A motor's pinion drives this wheel, the first and fastest of a servo's gear train, at up to 10,700 rpm and with 2.4 N at the teeth when stalled. The pinion has seven teeth, module 0.3, 25° pressure angle and a profile shift of +0.42; its axis is 3.93 mm from the wheel's, and its teeth end 1.55 mm above the deck. The wheel is pressed on a steel pinion's seat with eight serrations, 2.4 mm across and 1.05 mm long, which starts 0.5 mm above the deck and enters from above. Another wheel turns 2.0 mm above the deck, and a neighbouring gear leaves 3.4 mm of radius. The train runs in grease, and 30,000 wheels are needed each year.

With only 2.4 N at the teeth, metal is not needed. Acetal runs well against a brass or steel pinion, and a mould gives finished teeth at this volume with no hobbing. Fully loaded at the tip, a tooth bends at about 47 MPa, against some 65 for acetal, so a face 1 mm wide is enough.

Nineteen teeth have a pitch radius of 2.85 mm. With the pinion's 1.05 mm that makes 3.90 mm, which leaves 0.03 mm of the centre distance for the wheel to swell when it is pressed on. The shift of −0.42 mirrors the pinion's, and the teeth are 0.05 mm thinner for backlash.

The bore is 2.3 mm, 0.1 mm tight, so the serrations bite and carry the torque. Its upper mouth has a 0.1 mm chamfer, where the seat enters. A plain disc without web or hub stays even in thickness and shrinks evenly.

CAD program (build123d, mm):

```python
"""Wheel 1. Its underside is at z = 0, 0.55 mm above the deck, and the seat enters from +z. wheel_z is a height in the servo, whose deck is at 17.8."""

import math
from typing import NamedTuple
from build123d import *

LEAD_IN = 0.2


class Gear(NamedTuple):
    """Involute spur teeth, 2.25 modules deep. 25 degrees keeps the small pinions free of undercut, and gives the wheels their root."""

    module: float
    teeth: int
    shift: float
    topping: float = 0  # off the tip radius, to leave a land of a quarter module
    backlash: float = 0.01
    pressure_angle: float = 25

    @property
    def pitch_r(self):
        return self.module * self.teeth / 2

    @property
    def tip_r(self):
        return self.pitch_r + self.module * (1 + self.shift) - self.topping

    @property
    def root_r(self):
        return self.pitch_r - self.module * (1.25 - self.shift)


MODULE = 0.3
WHEEL_BACKLASH = 0.05  # the wheels swell on their pinions, and the pins stand in moulded seats
WHEEL_1 = Gear(MODULE, 19, -0.42, backlash=WHEEL_BACKLASH)
PINION_1 = Gear(MODULE, 8, 0.35, 0.03)
PINION_3, WHEEL_4 = Gear(MODULE, 9, 0.4, 0.03), Gear(MODULE, 27, -0.4, backlash=0.04)  # closer, since its play shows at the horn
PINION_4, SECTOR = Gear(MODULE, 11, 0.2, 0.015, backlash=0.04), Gear(MODULE, 31, -0.2, backlash=0)  # all backlash comes off the pinion
OUTPUT_Y = 8.5
PIN_C_Y = OUTPUT_Y - SECTOR.pitch_r - PINION_4.pitch_r
PIN_B_Y = PIN_C_Y - WHEEL_4.pitch_r - PINION_3.pitch_r
PIN_D = 1.2
EDGE = 0.1


class Stage(NamedTuple):
    """A compound gear. The pinion's teeth are turned down to a serrated seat, on which the wheel is pressed."""

    pinion: Gear
    wheel: Gear
    y: float
    bore: float
    wheel_z: float
    wheel_w: float
    pinion_w: float
    seat_l: float
    wheel_bore: float
    tight: float

    @property
    def seat_d(self):
        return self.wheel_bore + self.tight

    @property
    def length(self):
        return self.pinion_w + self.seat_l


GEAR_1 = Stage(PINION_1, WHEEL_1, PIN_B_Y, PIN_D, wheel_z=18.35, wheel_w=1, pinion_w=1.85, seat_l=1.05, wheel_bore=2.3, tight=0.1)


def polar(r, degrees):
    return r * math.cos(math.radians(degrees)), r * math.sin(math.radians(degrees))


def turned(profile, x=0, y=0):
    """The solid that a profile of (radius, z) corners sweeps about an upright axis."""
    with BuildPart(mode=Mode.PRIVATE) as solid:
        with BuildSketch(Plane.XZ):
            Polygon(*profile, align=None)
        revolve(axis=Axis.Z)
    return solid.part.moved(Location((x, y, 0)))


def socket(d, z0, z1, x=0, y=0, lead_in=LEAD_IN):
    """A hole from its chamfered mouth at z0 to its floor at z1."""
    way = math.copysign(lead_in, z1 - z0)
    return turned([(0, z0), (d / 2 + lead_in, z0), (d / 2, z0 + way), (d / 2, z1), (0, z1)], x, y)


def toothed(gear, root_r=None, tip_r=None):
    """The outline of a gear, with a tooth on +x. The roots are round."""
    root_r, tip_r = root_r or gear.root_r, tip_r or gear.tip_r
    pressure = math.radians(gear.pressure_angle)
    base_r = gear.pitch_r * math.cos(pressure)
    thickness = gear.module * (math.pi / 2 + 2 * gear.shift * math.tan(pressure)) - gear.backlash

    def half_angle(r):
        roll = math.acos(min(base_r / r, 1))
        return math.degrees(thickness / (2 * gear.pitch_r) + math.tan(pressure) - pressure - math.tan(roll) + roll)

    foot_r = root_r + gear.module / 4
    radii = [foot_r + (tip_r - foot_r) * k / 5 for k in range(6)]
    step = 360 / gear.teeth
    edges = []
    for middle in (k * step for k in range(gear.teeth)):
        rising = [Vector(polar(r, middle - half_angle(r))) for r in radii]
        falling = [Vector(polar(r, middle + half_angle(r))) for r in reversed(radii)]
        edges += [
            Edge.make_spline(rising),
            Edge.make_three_point_arc(rising[-1], polar(tip_r, middle), falling[0]),
            Edge.make_spline(falling),
            Edge.make_three_point_arc(falling[-1], polar(root_r, middle + step / 2), polar(foot_r, middle + step - half_angle(foot_r))),
        ]
    return Face(Wire(edges))


def teeth(gear, z0, z1, **radii):
    return Solid.extrude(toothed(gear, **radii).moved(Location((0, 0, z0))), (0, 0, z1 - z0))


def wheel_bore(stage, z0, z1):
    """Chamfered where the pinion enters, at z1."""
    return socket(stage.wheel_bore, z1, z0, lead_in=EDGE)


stage = GEAR_1

with BuildPart() as gear:
    add(teeth(stage.wheel, 0, stage.wheel_w))
    add(wheel_bore(stage, 0, stage.wheel_w), mode=Mode.SUBTRACT)

result = gear.part
```
